A fan blows down on a finned engine cylinder. Without a guide most of the air would slip past the fins, so this part keeps it between them.

Datum: x from the crankshaft along the cylinder, z up from the cylinder's axis, y to the tail.

- Thirteen fins, each 74 mm wide (y) and 62 mm high, 1.2 mm thick, with corners rounded to 9 mm, from x = 44 to 95.6.
- Air enters from above and must leave below.
- A shroud presses a silicone seal, 6 mm wide, on top, all round the air's way in.
- The exhaust port is on the tail side at x = 63, z = 0. Its boss reaches 18.9 mm from there along x and z, and ends at y = 39.1. The gasket on that face, 39 mm wide and 49 mm high, covers most of the gap left round the port.
- Engine vibration up to 125 Hz, hot fins, oil.
- It should come off without disturbing the cylinder.
- 40 a year.

The air needs walls front and rear, an open bottom and a controlled way in, which is a U turned upside down over the fins. Plastic would not live on a hot cylinder, so I bend it from 0.46 mm 5052-H32, an alloy that takes the 1 mm inside radius.

- Inside it is 73.8 mm wide on 74 mm fins. It springs on and needs no screws in the cylinder.
- The legs are as high as the fins, so most of the air has to pass them before it can leave.
- The window on top, 49.2 x 60 mm, runs from the first gap to the last fin. About 6 mm of flat sheet stays round it for the seal.
- The tail leg has a notch, 43.3 mm wide and open below, so that the baffle drops over the port from above. The gasket then covers most of it; a little air is lost below, through the 1.7 mm between gasket and sheet, and through the 2.1 mm between gasket and first fin.
- The notch runs out through the end of the leg toward the crankshaft, from x = 82.5 to 39.2. One that is only as wide as the gasket leaves a strip there, 4.3 mm wide and 50.5 mm long, that no fin steadies: it ends at x = 43.5, and the first fin starts at 44. Held firmly at its root such a strip sways at 0.1615 x 0.46 mm x 5.1e6 mm/s / (50.5 mm)² = 149 Hz; the thin sheet above it gives, which brings that down toward the engine's 125 Hz, and the strip can crack off. It lies outside the first fin, so the air does not need it.

CAD program (OpenSCAD, mm):

```openscad
// Left cylinder baffle.

$fn = 96;
eps = 0.01;

FINS = 13;
FIN_T = 1.2;
FIN_PITCH = 4.2;
FIN_X = 44;
FIN_W = 74;
FIN_H = 62;
// sheet baffles on the fins
BAFFLE_T = 0.46;
BAFFLE_R = 1;
BAFFLE_GRIP = 0.1;
SEAL_W = 6;
// the window over the fins
AIR_FROM = FIN_X + FIN_T;
AIR_TO = FIN_X + FIN_PITCH * (FINS - 1);
AIR_W = 60;
AIR_R = 2;
PORT_NOTCH = [39, 19.5];  // twice its reach from the port toward the head, and its top
PORT_X = 63;

// Section around the fins, grown by t, its foot lowered by drop.
module section(t, drop = 0) {
    y = FIN_W / 2 - BAFFLE_GRIP + t;
    top = FIN_H / 2 + t;
    r = BAFFLE_R + t;
    hull() {
        for (s = [-1, 1])
            translate([s * (y - r), top - r])
                circle(r);
        translate([-y, -FIN_H / 2 - drop])
            square([2 * y, 1]);
    }
}

// Over the fins of one cylinder, between its first and its last.
module air_window() {
    translate([(AIR_FROM + AIR_TO) / 2, 0])
        offset(r = AIR_R)
            square([AIR_TO - AIR_FROM - 2 * AIR_R, AIR_W - 2 * AIR_R], center = true);
}

difference() {
    translate([AIR_FROM - SEAL_W, 0, 0])
        rotate([90, 0, 90])
            linear_extrude(AIR_TO - AIR_FROM + 2 * SEAL_W)
                difference() {
                    section(BAFFLE_T);
                    section(0, drop = eps);
                }

    linear_extrude(FIN_H)
        air_window();

    // out through the leg's end: no fin would steady a strip there
    translate([0, 0, -FIN_H])
        cube([PORT_X + PORT_NOTCH[0] / 2, FIN_W, FIN_H + PORT_NOTCH[1]]);
}
```
